This vessel holds a sample while a laboratory sampler heats it and draws off the gas above. Heights are from the standing plane, on the vessel's axis.

- Sits in a round pocket of 23.0 to 23.5 mm; body 22.5 ± 0.25 mm. Must slide in when set down 3 mm off centre.
- Rim at 46 ± 0.5 mm. A soft septum, 17.5 mm across, presses on it with 45 to 75 N and must seal.
- Cap thread: right-hand, one start, 17.8 mm over crests, 16.2 mm at the root, 2 mm pitch. The cap's skirt reaches down to 36 mm.
- Mouth at least 10 mm clear; brim capacity at least 10 ml; drains mouth down.
- 3 bar inside in use; no break at 8 bar.
- -60 to 200 °C, solvents, steam at 121 °C. The top is for dry or high-boiling samples only: capped and half full, water may go to 125 °C and ethanol to 100 °C, other solvents as far as their vapour and the heated air together keep within 3 bar gauge.
- Shields contents from light, with the level visible.
- At most 12 g; stands on a 10° slope.
- 2,000,000 a year, cheap.

Heat, solvents and light, with the level still visible, point to amber borosilicate glass. At this volume it is formed on a rotary vial-forming machine from 22.5 × 1.2 mm tube, then annealed, and the body stays as drawn. Hoop stress at 3 bar is 0.3 × 10.65 / 1.2 = 2.7 MPa. The base is loaded harder: as a flat disc clamped at its edge, it bends to roughly 0.75 × 0.3 × (10.05 / 1.5)² = 10 MPa, and to 27 MPa at 8 bar, before any relief from the thicker corner.

The neck is gathered to a 12 mm bore. That makes its wall 2.1 mm and leaves a flat 1.1 mm land for the septum between R0.5 edges. Three turns of thread fade over 200° at each end, leaving 1.9 turns at full height. Crest and roots are rounded for hot rollers.

The shoulder slopes at 30° so that it drains. A 50° heel guides the vial into its pocket. The underside is hollowed by 0.3 mm, so it stands on a ring 14.3 mm across and tips at about 18°. Inside, an R4 corner leads pressure from the 1.5 mm base into the wall. The 8 bar overload is still to be tested.

The model, in build123d:

```python
"""Vial."""

from math import radians, tan
from build123d import *

BODY_D = 22.5  # headspace format 22.5 x 46, for the sampler's tray and heater
HEIGHT = 46
WALL = 1.2  # wall of the drawn tube
HEEL_H = 3.5  # the heel leads the vial into a pocket
HEEL_ANGLE = 50
HEEL_R = 3
FOOT_R = 2.5
PUNT_D = 12  # hollow under the base, so that it stands on a ring
PUNT_H = 0.3
PUNT_R = 8
BASE = 1.5  # the glass gathers as the tube is closed
FLOOR_R = 4  # the bowl inside leads the pressure from the base into the wall
SHOULDER_ANGLE = 30
SHOULDER_R = 3
NECK_D = 16.2
NECK_H = 11.5
NECK_R = 1.2
BORE = 12
THROAT_R = 2
RIM_R = 0.5  # leaves a flat land for the septum
THREAD_D = 17.8  # ND18 precision thread: right hand, one start, round crest
PITCH = 2
TURNS = 3
LIP_H = 1  # from the rim to the faded upper end of the thread
CREST_R = 0.4
ROOT_R = 0.3  # blends both flanks into the neck
FLANK_ANGLE = 20
RUN_OUT = 200  # degrees over which each end of the thread fades into the neck
TIP_SCALE = 0.05  # what is left of the thread's height at its ends
SINK = 0.005  # the roots end just under the neck's face
BODY_RAD = BODY_D / 2
ROOM_RAD = BODY_RAD - WALL
FOOT_RAD = BODY_RAD - HEEL_H / tan(radians(HEEL_ANGLE))
NECK_Z = HEIGHT - NECK_H
SHOULDER_Z = NECK_Z - (BODY_RAD - NECK_D / 2) * tan(radians(SHOULDER_ANGLE))
ROOF_Z = SHOULDER_Z - WALL * tan(radians(45 - SHOULDER_ANGLE / 2))
THROAT_Z = ROOF_Z + (ROOM_RAD - BORE / 2) * tan(radians(SHOULDER_ANGLE))
THREAD_TOP = HEIGHT - LIP_H
THREAD_FOOT = THREAD_TOP - TURNS * PITCH
RIDGE_H = (THREAD_D - NECK_D) / 2
FLANK_RISE = RIDGE_H * tan(radians(FLANK_ANGLE))
HALF_ROOT = CREST_R * tan(radians(45 - FLANK_ANGLE / 2)) + FLANK_RISE
OUTSIDE = [
    (0, PUNT_H, 0),
    (PUNT_D / 4, PUNT_H, PUNT_R),
    (PUNT_D / 2, 0, PUNT_R),
    (FOOT_RAD, 0, FOOT_R),
    (BODY_RAD, HEEL_H, HEEL_R),
    (BODY_RAD, SHOULDER_Z, SHOULDER_R),
    (NECK_D / 2, NECK_Z, NECK_R),
    (NECK_D / 2, HEIGHT, RIM_R),
]
INSIDE = [
    (0, PUNT_H + BASE, 0),
    (ROOM_RAD, PUNT_H + BASE, FLOOR_R),
    (ROOM_RAD, ROOF_Z, SHOULDER_R - WALL),
    (BORE / 2, THROAT_Z, THROAT_R),
    (BORE / 2, HEIGHT, RIM_R),
]
RIDGE = [
    (-RIDGE_H, 0, 0),
    (0, -HALF_ROOT - ROOT_R, 0),
    (0, -HALF_ROOT, ROOT_R),
    (HALF_ROOT / tan(radians(FLANK_ANGLE)), 0, CREST_R),
    (0, HALF_ROOT, ROOT_R),
    (0, HALF_ROOT + ROOT_R, 0),
]


def outline(corners):
    """The face inside these corners, each with its rounding."""
    with BuildSketch() as face:
        Polygon(*[(x, y) for x, y, _ in corners], align=None)
        for x, y, rounding in corners:
            if rounding:
                fillet(face.vertices().sort_by_distance((x, y, 0))[0], rounding)
    return face.sketch


def thread_section(angle):
    """The thread so many degrees up from its lower end: toward both ends it flattens, and narrows to half."""
    fade = max(0, 1 - min(angle, 360 * TURNS - angle) / RUN_OUT)
    rise = 1 - (1 - TIP_SCALE) * fade**2
    root = Rot(Z=angle - 90) * Pos(NECK_D / 2 - SINK, 0, THREAD_FOOT + PITCH * angle / 360) * Rot(X=90)
    return root * scale(outline(RIDGE), by=(rise, (1 + rise) / 2, 1), about=(0, 0, 0))


wall = outline(OUTSIDE + INSIDE[::-1])
thread = [thread_section(angle) for angle in range(0, 360 * TURNS + 1, 20)]
with BuildPart() as vial:
    # Base, body, shoulder and neck
    with BuildSketch(Plane.XZ):
        add(wall)
    revolve(axis=Axis.Z)

    # Thread, rounded at its crest and at both roots
    loft(thread)

result = vial.part
```
